Each fork of a 1,400 kg stacker is welded to the front of a 25 mm carriage plate, and its moment has to climb that plate. Just there the plate is notched for the truck's leg: 112 mm wide, centred on the fork, up to 84 mm above the floor, and 128 mm wide below 38 mm. Two stiffeners per fork, on the plate's rear face, must carry the moment past the notch.

Datum: the plate's rear face and the floor. The fork is 180 mm wide and reaches from 20 to 90 mm. The leg is 100 mm wide. A crossbar, 20 mm deep, joins the two stiffeners between 90 and 130 mm height and leads on into the carriage's upright. Fixed steel stands 35 mm behind the datum, and other brackets start at 290 mm height. Half the payload acts on each fork, 600 mm out. We need 600 a year.

One fork brings 6.87 kN × 0.6 m = 4.1 kN m. Beside the notch's 112 mm only 68 mm of the fork's width is left in the plate, and alone it would see about 580 MPa. So each side gets a rib, standing on edge behind the fork's wall.

Room behind sets the depth: 31 mm leaves 4 mm to the fixed steel. Welded to the plate, a 25 mm thick rib makes a section 56 mm deep, and half the moment gives 2.06 kN m / 13,070 mm³ = 158 MPa. Placed flush with the fork's edge, the rib clears the leg by 15 mm.

The full depth runs from the fork's underside to 130 mm, the crossbar's top. From there the moment passes into the upright, so the rib tapers to 12 mm at 250 mm height and its stiffness fades out. It is plain S355 plate, laser-cut.

The part in build123d (millimetres):

```python
"""Heel rib. Backs the carriage plate behind a fork's wall. Drawn lying on its side: x = 0 is the plate's rear face, with -x to the rear, y is the height above the floor, and z runs through the thickness"""

from build123d import *

FORK_H = 70
FORK_TOP = 90
FORK_LOW = FORK_TOP - FORK_H
HEEL_T = 25
HEEL_DEEP = 31
HEEL_TOP = 250


def outline(*corners, mode=Mode.ADD):
    """A polygon in the open sketch."""
    turning = sum(a[0] * b[1] - a[1] * b[0] for a, b in zip(corners, corners[1:] + corners[:1]))
    Polygon(*(corners if turning > 0 else corners[::-1]), align=None, mode=mode)


with BuildPart() as rib:
    with BuildSketch():
        outline((0, FORK_LOW), (0, HEEL_TOP), (-12, HEEL_TOP), (-HEEL_DEEP, FORK_TOP + 40), (-HEEL_DEEP, FORK_LOW))
    extrude(amount=HEEL_T)

result = rib.part
```
